- The moving half of a hinge on a rover's fold-up solar panel. Two hinges carry the panel through 90 degrees, a few times in its life.
- Datum: the hinge axis. The panel's outer face lies 8 mm inward of it and starts 17 mm up from it. Solar cells begin at 57 mm.
- The panel is 15 mm thick, with a solid insert for two M4x25 screws from behind, 36 mm apart and 31 mm up.
- The fixed half has two lugs of 8 mm radius with 42 mm between them. Sleeves on the pin leave 14.4 mm in the middle for this part.
- The pin's journal is 5.98 mm, made for a dry bush of 6 by 8 by 10 mm.
- Worst load on one hinge: 700 N across the pin, from the panel's actuator.
- Vacuum and dust, so no oil. Four a year.

A 14 mm tongue fits the 14.4 mm gap with 0.2 mm each side. Its 8 mm bore takes the dry bush, which sees 700/(6×10) = 12 MPa and needs no oil.

Beside the tongue the block is cut away up to 10 mm from the axis. That clears the fixed lugs' 8 mm radius by 2 mm through the whole swing.

Above, the leaf is 58 mm wide and 16 mm thick, so the M4 threads can be 11 mm deep without breaking through; the screws reach 10 mm into them. From 43 mm up it thins to a 4 mm lip, which ends at 56 mm, just short of the cells. A 5.5 mm radius in that step suits an ordinary cutter.

For four pieces a year it is milled from a 6061-T6 block, with the cross hole drilled and reamed to 8 H7 in a jig, and anodised with that hole plugged. The bush is pressed in, and a hole that is only drilled can come out too wide to hold it.

The part in FreeCAD (millimetres):

```python
"""Panel leaf."""

import math

import FreeCAD as App
import Part
from FreeCAD import Vector

HINGE_W = 58
HINGE_R = 8
HINGE_TONGUE = 14
HINGE_SCREW_Y = 18
LEAF_SCREW_Z = 31
PITCH = {3: 0.5, 4: 0.7, 5: 0.8, 6: 1, 10: 1.5}
BUSHES = {6: (8, 10), 15: (17, 8), 16: (18, 20)}  # ISO 3547, by bore: outside and length
X, Y = Vector(1, 0, 0), Vector(0, 1, 0)


def drill(shape, places, way, d, depth):
    """Holes that start at places, in a face that looks along way."""
    return shape.cut([Part.makeCylinder(d / 2, depth, at, way * -1) for at in places])


def tap(shape, places, way, d, depth):
    shape = drill(shape, places, way, d, depth)
    return drill(shape, places, way, d - PITCH[d], depth + 3 * PITCH[d])


half = HINGE_W / 2


def point(x, z):
    return Vector(x, -half, z)


def line(a, b):
    return Part.LineSegment(point(*a), point(*b)).toShape()


def arc(a, b, c):
    return Part.Arc(point(*a), point(*b), point(*c)).toShape()


step = HINGE_R - 4
inner, outer = 5.5, 3
c45 = math.sqrt(0.5)
profile = Part.Wire([
    line((HINGE_R, 0), (HINGE_R, 56)),
    line((HINGE_R, 56), (step, 56)),
    line((step, 56), (step, 43 + inner)),
    arc((step, 43 + inner), (step - inner + inner * c45, 43 + inner - inner * c45), (step - inner, 43)),
    line((step - inner, 43), (-HINGE_R + outer, 43)),
    arc((-HINGE_R + outer, 43), (-HINGE_R + outer - outer * c45, 43 - outer + outer * c45), (-HINGE_R, 43 - outer)),
    line((-HINGE_R, 43 - outer), (-HINGE_R, 0)),
    arc((-HINGE_R, 0), (0, -HINGE_R), (HINGE_R, 0)),
])
leaf = Part.Face(profile).extrude(Y * HINGE_W)

for side in (-1, 1):
    y = side * (HINGE_TONGUE / 2 + 15)
    leaf = leaf.cut(Part.makeBox(30, 30, 30, Vector(-15, y - 15, HINGE_R + 2 - 30)))

leaf = drill(leaf, [Vector(0, half, 0)], Y, BUSHES[6][0], HINGE_W)
leaf = tap(leaf, [Vector(HINGE_R, y, LEAF_SCREW_Z) for y in (-HINGE_SCREW_Y, HINGE_SCREW_Y)], X, 4, 11)

result = leaf.removeSplitter()
Part.show(result)
```
